Purpose: to seat a drone's battery against the flat plate above it, so that the pack neither slides nor rests on screw heads.

All positions are from the plate's centre, x across and y along the craft, in mm.

- Plate: 30 wide at its waist, out to y ±7, and wider beyond. A window in its centre, 8 across and 14 along, may be covered.
- Screw heads on its underside: 3.5 across and 1.3 high, at (±11.0, ±10.2). A key must reach them with the pad in place.
- Key holes in the plate, 5 across, at (0, ±18.0), also stay open.
- Battery: 30 wide and 58 long, flat on top, 78 g. A strap pulls it up against the pad and is undone at every change, so the pad has to stay on the plate.
- Outdoor use on dry ground, up to 35 °C.
- 2,000 needed yearly.

Grip and standoff are both wanted, so I choose 3 mm rubber: it keeps the pack 1.7 mm below the 1.3 mm screw heads before the strap squeezes it. A thin friction sheet would grip as well, but the pack would rest on the heads.

The outline is a cross. One bar is 28 mm across the craft and 14 mm wide, which fits the plate's waist. The other is 30 mm along it and 16 mm wide, and ends 0.5 mm short of the key holes. The four notches leave the screw heads more than 1 mm free all round, so the pad never has to be peeled off for a repair.

It is cut with a steel-rule die from self-adhesive strip, and the adhesive keeps it on the plate when the pack comes away. The pad covers the plate's window, which leaves about 536 mm² of its 645 mm² to stick. Corners have a 2 mm radius, so they don't start to peel.

The part in CadQuery (millimetres):

```python
"""Battery pad. A cross that leaves every screw free for its key, and holds the battery off their heads."""

import cadquery as cq

PAD_T, PAD_L, PAD_W, PAD_WING_L, PAD_WING_W = 3, 30, 16, 28, 14

pad = (
    cq.Workplane("XY")
    .rect(PAD_W, PAD_L)
    .extrude(PAD_T)
    .union(cq.Workplane("XY").rect(PAD_WING_L, PAD_WING_W).extrude(PAD_T))
    .edges("|Z")
    .fillet(2)
)

result = pad
```
